Power enters a servo motor through a round connector that stands off the housing, and this box carries it.

Datum: the housing's flat, with the origin at the box's centre; X runs to the rear.
- The flat is 41 mm wide. It has M3 threads at (±6, ±11.3), 3.2 mm holes 3.5 deep at (0, ±12), an M4 earth thread at (−8, 0) and a 15 mm lead hole at (6, 0).
- A foam gasket round the edge is squeezed to 0.8 mm; the box must earth to the housing through metal.
- Connector: flange 39 mm square, M3 screws 31 apart both ways; its back and solder cups reach 8 mm in.
- Three 1.8 mm leads pass a grommet made for a 10 mm hole in a 1.5 mm panel. Each needs 40 mm of slack inside.
- At most 35 mm high.
- IP65; 20,000 a year.

The slack sets the size. Three leads coiled at 10 to 14 mm radius need a room about 33 mm square, with the solder cups above them, so the box is 41 mm square and 22 mm high.

I die-cast it in A380. The room opens to the top and drafts 2.2 degrees, so a plain two-part die makes it. Bosses in the corners take the connector's M3 threads, and the floor is 2.8 mm thick, thinned to 1.5 mm round the 10 mm hole to suit the grommet.

Under the floor a pad 32 mm square stands 0.8 mm proud, inside the gasket. It touches the housing metal to metal, so it sets the foam's squeeze, carries the earth and keeps the screws from loosening as foam relaxes. Two cast pegs place the box while its screws go in. The pad and the top are left bare of paint.

CAD program (build123d, mm):

```python
"""Power pedestal. Z runs outward from the box's underside, which lies 0.8 above the housing's flat; the pad and the pegs reach below z = 0."""

import functools
import math
from build123d import *

STOCK = 0.5  # on the faces of die castings that are machined
DRAFT_RECESS = 8
ROOT_R = 1.2  # inside corners of die castings
GASKET_GAP = 0.8
PITCH = {3: 0.5, 4: 0.7, 5: 0.8, 6: 1}
CLEARANCE = {3: 3.4, 4: 4.5, 5: 5.5}
DRILL_POINT = 140
LEAD_HOLE_D, LEAD_HOLE_AT = 15, 88
PEDESTAL_AT, PEDESTAL_W, PEDESTAL_H, PEDESTAL_R, PEDESTAL_DRAFT = 82, 41, 22, 4, 1.5
PEDESTAL_ROOM, PEDESTAL_FLOOR, PEDESTAL_BOSS_D = 33, 2.8, 8
PAD_W = 32
PAD_R = 2
FOOT_SCREW_XY = (6, 11.3)
PEG_Y = 12
PEG_D = 3
PEG_L = 3
EARTH_X = -8
EARTH_M = 4
GROMMET_HOLE = 10
GROMMET_D = 14
GROMMET_GAP = 1.5
GROMMET_X = LEAD_HOLE_AT - PEDESTAL_AT
SOCKET_HOLES = 31
SEMS_M = 3
SEMS_TAP = 6.5
SEMS_DRILL = 8.5
DOWN = (Align.CENTER, Align.CENTER, Align.MAX)
UP = (Align.CENTER, Align.CENTER, Align.MIN)


def tan(degrees):
    return math.tan(math.radians(degrees))


def corners(x, y):
    return [(x, y), (-x, y), (-x, -y), (x, -y)]


def rounded_outline(points):
    """A face through corners (x, y), or (x, y, radius) where they are rounded."""
    with BuildSketch() as outline:
        with BuildLine():
            Polyline(*[p[:2] for p in points], close=True)
        make_face()
        for x, y, radius in (p for p in points if len(p) == 3):
            fillet(outline.vertices().sort_by_distance((x, y, 0))[0], radius)
    return outline.sketch


def half_section(points):
    """The section through (radius, z) that is revolved about Z."""
    return Plane.XZ * rounded_outline(points)


def facing(z):
    """The plane at z that looks down, toward the housing."""
    return Plane(origin=(0, 0, z), x_dir=(1, 0, 0), z_dir=(0, 0, -1))


def cored(face, depth, draft, root=ROOT_R):
    """The room that a die's core takes up, along the face's normal: drafted walls and a round root."""
    with BuildPart() as room:
        extrude(face, depth, taper=draft)
        fillet(room.faces().sort_by(Axis(face.center(), face.normal_at()))[-1].edges(), root)
    return room.part


def tapped(size, thread, drill):
    """A blind tapped hole from z = 0 down: the thread at its major diameter, then the tap drill and its point."""
    core = (size - PITCH[size]) / 2
    with BuildPart() as hole:
        revolve(half_section([(0, 0), (size / 2, 0), (size / 2, -thread), (core, -thread), (core, -drill), (0, -drill - core / tan(DRILL_POINT / 2))]), Axis.Z)
    return hole.part


@functools.cache
def pedestal_casting():
    top = PEDESTAL_H + STOCK
    with BuildPart() as casting:
        with BuildSketch():
            RectangleRounded(PEDESTAL_W, PEDESTAL_W, PEDESTAL_R)
        extrude(amount=top, taper=PEDESTAL_DRAFT)
        with BuildSketch(facing(top), mode=Mode.PRIVATE) as room:
            Rectangle(PEDESTAL_ROOM, PEDESTAL_ROOM)
            with GridLocations(SOCKET_HOLES, SOCKET_HOLES, 2, 2):
                Circle(PEDESTAL_BOSS_D / 2, mode=Mode.SUBTRACT)
            fillet(room.vertices(), 1.8)
        add(cored(room.sketch.face(), top - PEDESTAL_FLOOR, 2.2, 0.8), mode=Mode.SUBTRACT)
        with BuildSketch(facing(0)):
            RectangleRounded(PAD_W, PAD_W, PAD_R)
            with Locations((GROMMET_X, 0)):
                Circle(LEAD_HOLE_D / 2, mode=Mode.SUBTRACT)
        extrude(amount=GASKET_GAP, taper=DRAFT_RECESS)
        with Locations((0, PEG_Y), (0, -PEG_Y)):
            Cone(PEG_D / 2 - 0.3, PEG_D / 2, PEG_L, align=DOWN)
        # the floor is thinned for the grommet
        with Locations((GROMMET_X, 0, GROMMET_GAP)):
            Cone(GROMMET_D / 2 + 0.2, GROMMET_D / 2 + 0.6, PEDESTAL_FLOOR, align=UP, mode=Mode.SUBTRACT)
    return casting.part


with BuildPart() as pedestal:
    add(pedestal_casting())
    split(bisect_by=Plane.XY.offset(PEDESTAL_H), keep=Keep.BOTTOM)
    with Locations(*[(x, y, PEDESTAL_H) for x, y in corners(SOCKET_HOLES / 2, SOCKET_HOLES / 2)]):
        add(tapped(SEMS_M, SEMS_TAP, SEMS_DRILL), mode=Mode.SUBTRACT)
    with Locations(*corners(*FOOT_SCREW_XY)):
        Cylinder(CLEARANCE[SEMS_M] / 2, 3 * PEDESTAL_FLOOR, mode=Mode.SUBTRACT)
    with Locations((EARTH_X, 0)):
        Cylinder(CLEARANCE[EARTH_M] / 2, 3 * PEDESTAL_FLOOR, mode=Mode.SUBTRACT)
    with Locations((GROMMET_X, 0)):
        Cylinder(GROMMET_HOLE / 2, 3 * PEDESTAL_FLOOR, mode=Mode.SUBTRACT)

result = pedestal.part
```
